Please draw the input shaft for the bend axis of a robot wrist. It takes a belt pulley's torque to a strain wave generator: 1.6 N m at peak, up to 5330 rpm. The belt pulls with 120 N at z 44.5.

Along the shaft, from the inner side of the inner bearing:
- z 0 to 5: bearing 6 × 13 × 5; the shaft must be free to slide 0.4 mm in it
- z 12.8 to 25.3: wave generator, bore 10, keyed
- z 25.3 to 26.3: shim
- z 26.3 to 34.3: bearing 10 × 26 × 8, which locates the shaft
- z 34.3 to 38.5: hardened sleeve, bore 10, on which the seal runs
- z 38.5 to 49.5: pulley, bore 10, keyed

Keys are 3 × 3 × 6. All parts but the inner bearing slide on from the pulley's end and are clamped there. Annual need: 1,000.

The seal has its own hardened sleeve, so the shaft itself can stay soft. C45 bar, turned and then milled for two key seats, is enough.

Bending is greatest at the outer bearing: 120 N × 14.2 mm = 1.7 N m, or 17 MPa in a 10 mm shaft.

One 10 mm diameter runs from z 12.8 to the end, so all but the inner bearing slide on from one side. A 13 mm collar, 2 mm thick, backs the stack. Inside it the shaft steps to 8 mm, then to 5.99 mm for the small bearing. That journal is 5.4 mm long, which gives the 0.4 mm of slide.

The shaft ends at z 47, 2.5 mm inside the pulley. An M4 screw in its end, with a washer wider than the 10 mm bore under its head, can therefore press on the pulley and clamp the whole stack against the collar.

The thread lies under the pulley's key seat, with 1.2 mm of metal between them. At this torque that is acceptable.

CAD program (CadQuery, mm):

```python
"""Bend shaft. Its z is counted from the wrist's centre: the brief's z 0 is z 26.5 here."""

import math
import cadquery as cq

PLAY = 0.01
END_ROOM = 0.4  # stays open beside the sliding ring of a shaft's second bearing, so that only the first locates it

SPLINE_WIDTH, CUP = 7.5, 21.3
WAVE_HUB = 5
CUP_BOSS = 4
CUP_WASHER = 4.5
FORK_SIDE = 58
BEND_CUP_Y = 23
BEND_SPLINE_Y = BEND_CUP_Y + CUP
PILOT_BEARING = (6, 13, 5)
KEY_DEPTH = 1.8  # DIN 6885 depth in shaft
SHAFT, SHAFT_COLLAR, SMALL_KEY, KEY_BACK = 10, 13, (3, 6), 4.25
SHAFT_END = 15.5
PULLEY_END = FORK_SIDE + SHAFT_END

CAP_Y = BEND_SPLINE_Y + SPLINE_WIDTH
PILOT_RACE_Y = BEND_CUP_Y + CUP_BOSS + CUP_WASHER
BEND_WAVE_Y = BEND_SPLINE_Y - WAVE_HUB
START = PILOT_RACE_Y - PILOT_BEARING[2]
EDGE = 0.3  # chamfer on every outer corner

# end screw: M4, tapped
TAP, PITCH, TAP_DEPTH = 4, 0.7, 10
DRILL = TAP - PITCH
DRILL_DEPTH = TAP_DEPTH + 2 * PITCH
DRILL_ANGLE = 140  # the drill's angle


def make_bend_shaft():
    pilot, neck, collar, shaft = (PILOT_BEARING[0] - PLAY) / 2, 4, SHAFT_COLLAR / 2, SHAFT / 2
    pilot_end, neck_end = PILOT_RACE_Y + END_ROOM, BEND_WAVE_Y - 2
    body = (
        cq.Workplane("XZ")
        .polyline([
            (0, START),
            (pilot - EDGE, START), (pilot, START + EDGE),
            (pilot, pilot_end),
            (neck - EDGE, pilot_end), (neck, pilot_end + EDGE),
            (neck, neck_end),
            (collar - EDGE, neck_end), (collar, neck_end + EDGE),
            (collar, BEND_WAVE_Y - EDGE), (collar - EDGE, BEND_WAVE_Y),
            (shaft, BEND_WAVE_Y),
            (shaft, PULLEY_END - EDGE), (shaft - EDGE, PULLEY_END),
            (0, PULLEY_END),
        ])
        .close()
        .revolve(360, (0, 0, 0), (0, 1, 0))
    )

    point = DRILL / 2 * math.tan(math.radians(90 - DRILL_ANGLE / 2))
    end_screw = (
        cq.Workplane("XZ", origin=(0, 0, PULLEY_END))
        .polyline([
            (0, 0), (TAP / 2, 0), (TAP / 2, -TAP_DEPTH),
            (DRILL / 2, -TAP_DEPTH), (DRILL / 2, -DRILL_DEPTH),
            (0, -DRILL_DEPTH - point),
        ])
        .close()
        .revolve(360, (0, 0, 0), (0, 1, 0))
    )

    # The milled seats of the parallel keys, on the shaft's +x side
    key_seats = (
        cq.Workplane("YZ", origin=(SHAFT / 2 - KEY_DEPTH, 0, 0))
        .pushPoints([(0, (BEND_WAVE_Y + CAP_Y) / 2), (0, PULLEY_END - KEY_BACK)])
        .slot2D(SMALL_KEY[1], SMALL_KEY[0], 90)
        .extrude(KEY_DEPTH)
    )
    return body.cut(end_screw).cut(key_seats)


result = make_bend_shaft()
```
